Background: in a car's scissor jack, a pair of these struts joins the saddle to the two elbows. Dimensions are from the saddle pin.

- Saddle pin 10 mm, between saddle walls 33.6 mm apart.
- Elbow pin 25 mm, at 159.1 mm. There the arm folds into a lower arm that is 33.6 mm wide inside.
- A horizontal screw runs through the elbow pin. Its thrust bearing, 28 mm across, begins 9 mm outside the pin's axis and must fit inside this arm.
- Swing: 7 to 59 degrees from horizontal.
- The twin arm's saddle pin is 30 mm away. The two must turn equally, and left and right should be the same part.
- Compression of 12.4 kN at worst, with the jack low.
- Rain, grit and years in a damp boot.

The yearly need is 400,000.

The width is nearly settled by what lies inside and outside it. A channel 33 mm wide in 2 mm sheet leaves 0.3 mm to the saddle and lower arm, and 0.5 mm each side of the bearing.

The sheet is S355. At the saddle pin each wall takes 6.2 kN on 10 x 2 mm, or 310 MPa against a yield of 355; 1.5 mm sheet would see 413 MPa. A sunk rib in each wall, 104 mm long and 9 mm wide at its floor and 1.5 mm deep, stiffens the thin wall.

Two teeth per wall on a 30 mm pitch circle keep the pair turning equally. The walls' teeth are offset by half a pitch, so one pressing serves both sides. The web stops about 11 mm before the elbow, because the bearing swings past its level as the arm steepens.

A progressive die embosses, pierces, trims and folds the arm, which is then painted.

The part in FreeCAD (millimetres):

```python
"""Upper arm, from the saddle pin's axis. Drawn upside down: in the jack the web lies above the pins."""

import FreeCAD as App
import Part
from FreeCAD import Vector
from math import acos, atan2, cos, degrees, hypot, pi, radians, sin, sqrt, tan

ARM = 160  # lower arm, rivet to trunnion
LOWER_ANGLE, UPPER_ANGLE = 10, 8
PIVOT_X = 15
REACH = ARM * cos(radians(LOWER_ANGLE))
PLAY = 0.2
UPPER_T = 2
ARM_BEND, RELIEF = 3, 1
UPPER_W = 33  # the thrust bearing lies between its walls
UPPER = dict(t=UPPER_T, width=UPPER_W, angle=UPPER_ANGLE, pivot=19.5, elbow=21.5, wall=32, web=(0, 148))
RAMP = 13
TAPER, TAPER_SHORT = 35, 1  # so many degrees of each bend run on past the web, and taper out just short of the eye
RIB_L, RIB_W, RIB_R, RIB_H = 104, 9, 3, 1.5  # floor of the upper arm's sunk rib; of even width
RIB_AT, RIB_ANGLE = (80, 2.5), 5
TEETH, SECTOR, FIRST_TOOTH, HUB_ANGLES = 6, 2, 96, (60, 230)
PRESSURE_ANGLE, BACKLASH = 30, 0.4  # of a mesh; each tooth gives half
TIP_R, ROOT_R, TIP_FILLET, ROOT_FILLET = 19, 10.5, 1, 2
RIVET_D = 10
TRUNNION_D = 25


def polar(r, angle):
    """The point at this radius and angle in degrees."""
    return r * cos(radians(angle)), r * sin(radians(angle))


def at(y, *points):
    """These (x, z) points as vectors, at this y."""
    return [Vector(x, y, z) for x, z in points]


def edges_at(shape, *points):
    """The edges centred on these (x, z) points, midway through a wall."""
    return [e for e in shape.Edges if any(e.CenterOfMass.distanceToPoint(p) < 0.01 for p in at(0, *points))]


def eye_centre(arm):
    """The trunnion's hole from the rivet's, along the web and up from it."""
    rise = arm["elbow"] - arm["pivot"]
    return sqrt((REACH / cos(radians(arm["angle"]))) ** 2 - rise**2), rise


def tooth(t):
    """One tooth along +x, with involute flanks."""
    base_r = PIVOT_X * cos(radians(PRESSURE_ANGLE))

    def flank(r):
        involute = [tan(a) - a for a in (radians(PRESSURE_ANGLE), acos(base_r / r))]
        half = pi / TEETH / 2 - BACKLASH / PIVOT_X / 4 + involute[0] - involute[1]
        return polar(r, degrees(half))

    upper = [flank(base_r + (TIP_R - base_r) * (k / 5) ** 2) for k in range(6)]
    lower = [(x, -y) for x, y in upper]
    lower_flank, upper_flank = Part.BSplineCurve(), Part.BSplineCurve()
    lower_flank.interpolate(at(-t / 2, *lower))
    upper_flank.interpolate(at(-t / 2, *upper[::-1]))
    outline = Part.Wire([
        lower_flank.toShape(),
        Part.makeLine(*at(-t / 2, lower[-1], upper[-1])),
        upper_flank.toShape(),
        Part.makePolygon(at(-t / 2, upper[0], (0, upper[0][1]), (0, lower[0][1]), lower[0])),
    ])
    solid = Part.Face(outline).extrude(Vector(0, t, 0))
    return solid.makeFillet(TIP_FILLET, edges_at(solid, lower[-1], upper[-1]))


def arm_wall(arm, side):
    """The wall on that side, about the rivet hole, down to the start of the bend."""
    t, eye, start = arm["t"], eye_centre(arm), arm["web"][0]
    bend, top = t + ARM_BEND - arm["pivot"], arm["wall"] - arm["pivot"]
    eye_r = eye[1] - bend
    # the top edge aims at the crown of the eye, and meets its circle just before
    slope = degrees(atan2(eye[1] + eye_r - top, eye[0] - RAMP))
    dx, dz = polar(eye_r, 90 + 2 * slope)
    crown = (eye[0] + dx, eye[1] + dz)
    neck, heel = (polar(ROOT_R, angle) for angle in HUB_ANGLES)
    pitch = 360 / TEETH

    outline = Part.Wire([
        Part.makePolygon(at(
            -t / 2,
            heel,
            (heel[0] / 2, bend + RELIEF),
            (start, bend + RELIEF),
            (start, bend),
            (eye[0], bend),
        )),
        Part.Arc(*at(-t / 2, (eye[0], bend), (eye[0] + eye_r, eye[1]), crown)).toShape(),
        Part.makePolygon(at(-t / 2, crown, (RAMP, top), neck)),
        Part.Arc(*at(-t / 2, neck, polar(ROOT_R, sum(HUB_ANGLES) / 2), heel)).toShape(),
    ])
    wall = Part.Face(outline).extrude(Vector(0, t, 0))
    for k in range(SECTOR):
        angle = FIRST_TOOTH + (side > 0) * pitch / 2 + k * pitch
        wall = wall.fuse(tooth(t).rotated(Vector(0, 0, 0), Vector(0, -1, 0), angle))
    wall = wall.removeSplitter()

    def at_root(edge):
        c = edge.CenterOfMass
        return abs(c.y) < 0.01 and abs(hypot(c.x, c.z) - ROOT_R) < 0.01 and c.z > heel[1] + 0.1

    wall = wall.makeFillet(ROOT_FILLET, [e for e in wall.Edges if at_root(e)])
    wall = wall.makeFillet(0.9 * RELIEF, edges_at(wall, (start, bend + RELIEF)))
    wall = wall.makeFillet(RAMP, edges_at(wall, (RAMP, top)))

    for (x, z), d in (((0, 0), RIVET_D), (eye, TRUNNION_D)):
        wall = wall.cut(Part.makeCylinder((d + PLAY) / 2, t, Vector(x, -t / 2, z), Vector(0, 1, 0)))
    return wall


def make_arm(arm):
    """A channel about its rivet hole: the web lies along +x, under the holes."""
    half, (start, end), eye = arm["width"] / 2, arm["web"], eye_centre(arm)
    t = arm["t"]
    outer = ARM_BEND + t
    bend = outer - arm["pivot"]
    flat = half - outer

    def trough(r):
        """A flat floor between two quarter rounds of this radius."""
        dy, dz = polar(r, -45)
        left = [Vector(start, -flat - r, bend), Vector(start, -flat - dy, bend + dz), Vector(start, -flat, bend - r)]
        right = [Vector(start, flat, bend - r), Vector(start, flat + dy, bend + dz), Vector(start, flat + r, bend)]
        outline = Part.Wire([
            Part.Arc(*left).toShape(),
            Part.makeLine(left[2], right[0]),
            Part.Arc(*right).toShape(),
            Part.makeLine(right[2], left[0]),
        ])
        return Part.Face(outline).extrude(Vector(eye[0] - start, 0, 0))

    part = trough(outer).cut(trough(ARM_BEND))
    part = part.cut(Part.makeBox(ARM, 2 * flat + 1, 4 * outer, Vector(end, -flat - 0.5, bend - 2 * outer)))

    # a twisted bar tapers each bend
    length = 2 * (eye[0] - TAPER_SHORT - end)
    profile = Part.makePolygon([
        Vector(-2 * outer, -2 * outer, 0),
        Vector(2 * outer, -2 * outer, 0),
        Vector(2 * outer, 0, 0),
        Vector(-2 * outer, 0, 0),
        Vector(-2 * outer, -2 * outer, 0),
    ])
    for side in (-1, 1):
        helix = Part.makeHelix(360 / (2 * TAPER) * length, length, 1, 0, side < 0)
        sweep = Part.BRepOffsetAPI.MakePipeShell(Part.Wire([Part.makeLine(Vector(0, 0, 0), Vector(0, 0, length))]))
        sweep.setAuxiliarySpine(helix, True, 0)
        sweep.add(profile)
        sweep.build()
        sweep.makeSolid()
        notch = sweep.shape()
        notch.Placement = App.Placement(
            Vector(end, side * flat, bend),
            App.Rotation(Vector(1, 1, 1), 120) * App.Rotation(Vector(0, 0, 1), -side * TAPER),
        )
        part = part.cut(notch)

    for side in (-1, 1):
        part = part.fuse(arm_wall(arm, side).translated(Vector(0, side * (half - t / 2), 0)))
    return part.removeSplitter()


def rib(side, face):
    """The rib's tapered block, from this face of a wall inwards."""

    def outline(slope):
        y = side * (RIB_H - slope - face)
        arcs = []
        for i, j, angle in ((1, 1, 0), (-1, 1, 90), (-1, -1, 180), (1, -1, 270)):
            x, z = i * (RIB_L / 2 - RIB_R), j * (RIB_W / 2 - RIB_R)
            corner = [polar(RIB_R + slope, angle + a) for a in (0, 45, 90)]
            arcs.append(at(y, *[(x + dx, z + dz) for dx, dz in corner]))
        edges = []
        for arc, following in zip(arcs, arcs[1:] + arcs[:1]):
            edges += [Part.Arc(*arc).toShape(), Part.makeLine(arc[2], following[0])]
        return Part.Wire(edges)

    mouth, floor = (outline(slope) for slope in (RIB_H, 0))
    block = Part.makeLoft([mouth, floor], True, True)
    block = block.rotated(Vector(0, 0, 0), Vector(0, -1, 0), RIB_ANGLE)
    return block.translated(Vector(RIB_AT[0], 0, RIB_AT[1]))


part = make_arm(UPPER)
for side in (-1, 1):
    part = part.fuse(rib(side, UPPER_W / 2 - UPPER_T)).cut(rib(side, UPPER_W / 2))

result = part.removeSplitter()
Part.show(result)
```
